The left gearmotor of a tracked vehicle, 10 kg, hangs by its gearbox's face inside the hull and must slide 12 mm fore and aft to tighten its chain; 100 mounts a year are needed. From the centre of that face, the gearbox has an 80 mm spigot and four M8 threads at a radius of 50 mm on the diagonals, a steel pad 93.5 mm below has two M8 threads 45 mm outboard and 42 mm to front and rear, and a slotted bulkhead level with the face takes an M12 bolt 99 mm ahead and 75 mm above. The chain runs 28 mm outboard and pulls forward with up to 2.8 kN, the hull's side is 90 mm outboard, and all bolts are worked from inside the hull.

The chain pulls at the motor's height, well above the pad, so a foot alone would be bent forward. I hold the bracket at two levels: by a foot on the pad, and by an ear that reaches forward and up to the bulkhead. The chain's pull then passes between the two.

Both fit in one laser-cut blank of 5 mm S235 with a single bend of 6 mm inner radius. The foot points outboard and ends 58 mm from the face, under the chain and clear of the hull's side.

The foot has two slots 9 mm wide with 12 mm between their end centres, which give the chain's adjustment together with the bulkhead's slot. The ear therefore needs only a round 13 mm hole, with a nut welded behind it, so one spanner from inside is enough. An 80.4 mm hole centres the gearbox, and four 9 mm holes take its screws. The bracket is zinc plated.

The model, in build123d:

```python
"""Left motor bracket. The finished model's origin is the centre of the gearbox's face; x points outboard, y to the rear and z up."""

import math
from build123d import *

SIDES = (-1, 1)  # the foot's two slots, to rear and front
CLEAR = {3: 3.4, 4: 4.5, 5: 5.5, 6: 6.6, 8: 9, 10: 11, 12: 13}  # clearance holes


def sin(a):
    return math.sin(math.radians(a))


def cos(a):
    return math.cos(math.radians(a))


SHEET = 1.5
PLATE = 5
BEND_R = 2.5
PLATE_BEND_R = 6
HULL_BOTTOM = 165
FLOOR_Z = HULL_BOTTOM + SHEET
DRIVE_Y = 1215
AXLE_Z = 270
MOTOR_Y = DRIVE_Y - 143.25
MOTOR_X = 268
SPIGOT_D = 80
MOTOR_BOLT_R = 50
BRACKET_W, BRACKET_FOOT, FOOT_X, FOOT_DY, PAD = 130, 58, 313, 42, (40, 116, 10)
LUG_Y, LUG_Z, LUG_HALF, CHAIN_SET = 1171, 345, 17, 12  # the bolt that ties the bracket to the bulkhead; the slots' travel
PAD_Z = FLOOR_Z + PAD[2]


def ring_of(r, count, start=0):
    return [(r * cos(start + 360 * k / count), r * sin(start + 360 * k / count)) for k in range(count)]


def folded(plane, t, *corners, r=BEND_R):
    """The section of a bent sheet, from the corners of its middle line."""
    with BuildSketch(plane) as section:
        with BuildLine():
            FilletPolyline(*corners, radius=r + t / 2)
        trace(line_width=t)
    return section.sketch.clean()


def holes(plane, d, spots):
    with BuildSketch(plane) as circles:
        with Locations(*spots):
            Circle(d / 2)
    return circles.sketch


def make_right_motor_bracket():
    """Bolted to the floor by its foot and to the bulkhead by its lug; it slides in slots to tighten the chain."""
    t, low, half, y, z = PLATE / 2, PAD_Z - AXLE_Z, BRACKET_W / 2, LUG_Y - MOTOR_Y, LUG_Z - AXLE_Z
    tip = y + LUG_HALF
    with BuildPart() as bracket:
        extrude(folded(Plane.XZ, PLATE, (t, 0), (t, low + t), (BRACKET_FOOT, low + t), r=PLATE_BEND_R), half, both=True)
        with BuildSketch(Plane.YZ) as head:
            Polygon((-half, 0), (half, 0), (half, 25), (half + 18, z - LUG_HALF), (tip, z - LUG_HALF), (tip, z + LUG_HALF), (half - 20, z + LUG_HALF), (-half, 52), align=None)
            fillet([v for v in head.vertices() if v.Y > 1], 10)
        extrude(amount=PLATE)
        for d, spots in ((SPIGOT_D + 0.4, [(0, 0)]), (CLEAR[8], ring_of(MOTOR_BOLT_R, 4, 45)), (CLEAR[12], [(y, z)])):
            extrude(holes(Plane.YZ, d, spots), PLATE, mode=Mode.SUBTRACT)
        with BuildSketch(Plane.XY.offset(low)):
            with Locations(*[(FOOT_X - MOTOR_X, s * FOOT_DY) for s in SIDES]):
                SlotCenterToCenter(CHAIN_SET, CLEAR[8], rotation=90)
        extrude(amount=PLATE, mode=Mode.SUBTRACT)
    return bracket.part


with BuildPart() as bracket:
    mirror(make_right_motor_bracket(), Plane.XZ)

result = bracket.part
```
